The tiller of a ride-on tug tilts 60° on a fixed steel pin, many times a day. It needs a bearing at each side.
- Datum: the tiller's middle plane, along the pin.
- The tiller is a steel tube with 3 mm walls. Its side face is at 30 mm, with a reamed hole of 20 mm.
- The bracket that holds the pin starts at 41 mm.
- The pin is 15.95 mm in diameter.
- Load: 3,300 N across the pin on each bearing, when the driver pushes hard.
- The bearing also keeps the tiller central, with about 1 mm of side play in all.
- No regular greasing. 120 a year.

A tube wall of 3 mm is too short a seat for a pin under 3,300 N. A plain bush would leave the 11 mm to the bracket empty, so I fill that gap with a thick flange and let the bore run through it.

The flange is 26 mm across and 10.5 mm thick, which leaves 0.5 mm of play a side and centres the tiller. The body goes 6 mm into the tube. Over the 15.5 mm of bore between its chamfers the pressure is 3,300 / (16 × 15.5) = 13.3 MPa, slow work that suits phosphor bronze.

The bore is 16.02 mm. The seat is 19.95 mm, so a film of retaining compound fits in the 20 mm hole and no press force bends the thin wall. Both ends of the bore are chamfered to lead the pin in. It is turned from bar in two set-ups.

The model, in build123d:

```python
"""Tiller bush. z runs outward along the pin; z = 0 is the tube's side face, 30 mm from the tiller's middle plane."""

from build123d import *

CHEEK_IN = 41
PIVOT_D = 16
BUSH_D = 20
TUBE = (40, 60)


def outline(points):
    """A polygon; a third number rounds that corner."""
    with BuildSketch(mode=Mode.PRIVATE) as sketch:
        Polygon(*[p[:2] for p in points], align=None)
        for p in points:
            if len(p) > 2:
                fillet(sketch.vertices().sort_by_distance((p[0], p[1], 0))[0], p[2])
    face = sketch.face()
    return face if face.normal_at().Z > 0 else -face


def spin(profile, mode=Mode.ADD):
    """Revolves (radius, z) about z in the open part."""
    revolve(Plane.XZ * outline(profile), Axis.Z, mode=mode)


flange, bore, seat = CHEEK_IN - TUBE[1] / 2 - 0.5, (PIVOT_D + 0.02) / 2, (BUSH_D - 0.05) / 2
with BuildPart() as part:
    spin([(bore, -5.5), (bore + 0.5, -6), (seat - 0.4, -6), (seat, -5), (seat, 0), (13, 0), (13, flange - 0.5), (12.5, flange), (bore + 0.5, flange), (bore, flange - 0.5)])

result = part.part
```
